Along each side arm of a crop-spraying aircraft runs a liquid hose to the nozzles. When the arm folds, the hose must move lengthwise without chafing or flapping. Two of these clips guide it on each arm.

Requirements, from the arm tube's axis:
- Grip a carbon tube of 50 mm outside diameter without drilling it, at any angle round the tube.
- Guide a 6 mm hose whose centre lies 40 mm from the axis, and leave it free to slide.
- The inner clip also stops a locking sleeve that is pushed along the tube by hand. The sleeve is 66 mm outside, with a 54 mm bore at its end.
- The clip can be slid on from the tube's free end before the motor is fitted.
- Sun, spray chemicals, vibration.
- 4,800 a year.

At 4,800 a year a small injection mould pays, and PA6 is tough enough to be flexed round a tube and clamped.

The clip is a split ring, 8 mm wide with a 2.2 mm wall. One tapping screw, 5.5 mm outside the tube's surface, pulls its ears together across a 1.6 mm slit. The near ear is 3.2 mm thick and drilled clear. The far one is 5.4 mm thick and takes the thread.

The ears run on outward as two 2.2 mm strips and end in a hollowed eye at 40 mm. The slit splits the eye too, and closes when the screw draws the tips together. Of a 7.2 mm bore, 7.2 - 1.6 = 5.6 mm would be left, which would pinch the 6 mm hose by 0.4 mm and stop it sliding. The eye's bore is therefore 8 mm and its outside 12.6 mm: closed, it measures 8 - 1.6 = 6.4 mm and leaves the hose free.

The ring alone is 54.4 mm across and would barely catch the sleeve's 54 mm bore. The ears reach 8.7 mm out from the tube and meet the sleeve's end face squarely.

The mould opens along the tube's axis, with 0.6° of draft each way from mid-width. The screw hole lies across that pull, so it is drilled afterwards.

CAD program (build123d, mm):

```python
"""Side hose clip."""

from collections import defaultdict, namedtuple
from build123d import *

SIDE_TUBE_D = 50
HOSE_D = 6
HOSE_DROP = 15
PITCH = {3: 0.5, 4: 0.7, 5: 0.8, 6: 1, 8: 1}
RIGHT = (0, -1, 0)
ON_FLOOR = (Align.CENTER, Align.CENTER, Align.MIN)
Bore = namedtuple("Bore", "at along d depth thread sink", defaults=(0, 0))


def drill(holes):
    sizes, sinks = defaultdict(list), defaultdict(list)
    for hole in holes:
        mouth = Plane(hole.at, z_dir=hole.along)
        sizes[hole.d, hole.thread or hole.depth].append(mouth)
        if hole.thread:
            sizes[hole.d - PITCH[hole.d], hole.depth].append(mouth)
        if hole.sink:
            sinks[hole.sink, hole.d - 0.2].append(mouth)
    for (d, depth), mouths in sizes.items():
        with Locations(*mouths):
            Cylinder(d / 2, depth, align=ON_FLOOR, mode=Mode.SUBTRACT)
    for (wide, narrow), mouths in sinks.items():
        with Locations(*mouths):
            Cone(wide / 2, narrow / 2, (wide - narrow) / 2, align=ON_FLOOR, mode=Mode.SUBTRACT)


def outline(points, radius=0):
    """A polygon with rounded corners; a third number gives a corner its own radius."""
    area = sum(a[0] * b[1] - b[0] * a[1] for a, b in zip(points, [*points[1:], points[0]]))
    with BuildSketch() as shape:
        Polygon(*[p[:2] for p in (points if area > 0 else points[::-1])], align=None)
        for x, y, *own in points:
            if r := (own or [radius])[0]:
                fillet(shape.vertices().sort_by_distance((x, y, 0))[0], r)
    return shape.sketch


def both_sides(points):
    """Half an outline, completed across the x axis."""
    return [*points, *[(x, -y, *r) for x, y, *r in points[::-1]]]


CLIP_W, CLIP_WALL, CLIP_SCREW, CLIP_EARS = 8, 2.2, 5.5, (-6.2, 4)


def hose_clip_hole(tube_d):
    at = (tube_d / 2 + CLIP_SCREW, CLIP_EARS[1] + 0.2, 0)
    return [Bore(at, RIGHT, 1.7, 11.5), Bore(at, RIGHT, 2.4, 3.6)]


def hose_clip_moulding(tube_d):
    """z along the tube, the ears toward +x; on the side arms the hose slides between the ears' hollowed tips."""
    r = tube_d / 2
    with BuildSketch() as shape:
        Circle(r + CLIP_WALL)
        add(outline([(r, CLIP_EARS[0]), (r + CLIP_SCREW + 3.2, CLIP_EARS[0]), (r + CLIP_SCREW + 3.2, CLIP_EARS[1]), (r, CLIP_EARS[1])]))
        if tube_d == SIDE_TUBE_D:
            add(outline(both_sides([(r, 3), (r + HOSE_DROP, 3)])))
            with Locations((r + HOSE_DROP, 0)):
                Circle(HOSE_D / 2 + 3.3)
                Circle(HOSE_D / 2 + 1, mode=Mode.SUBTRACT)  # still clears the hose when the screw has closed the slit
        Circle(r, mode=Mode.SUBTRACT)
        Rectangle(80, 1.6, align=(Align.MIN, Align.CENTER), mode=Mode.SUBTRACT)
    with BuildPart() as clip:
        extrude(shape.sketch, CLIP_W / 2, taper=0.6)
        mirror(about=Plane.XY)
    return clip.part


tube_d = SIDE_TUBE_D

with BuildPart() as clip:
    add(hose_clip_moulding(tube_d))
    drill(hose_clip_hole(tube_d))

result = clip.part
```
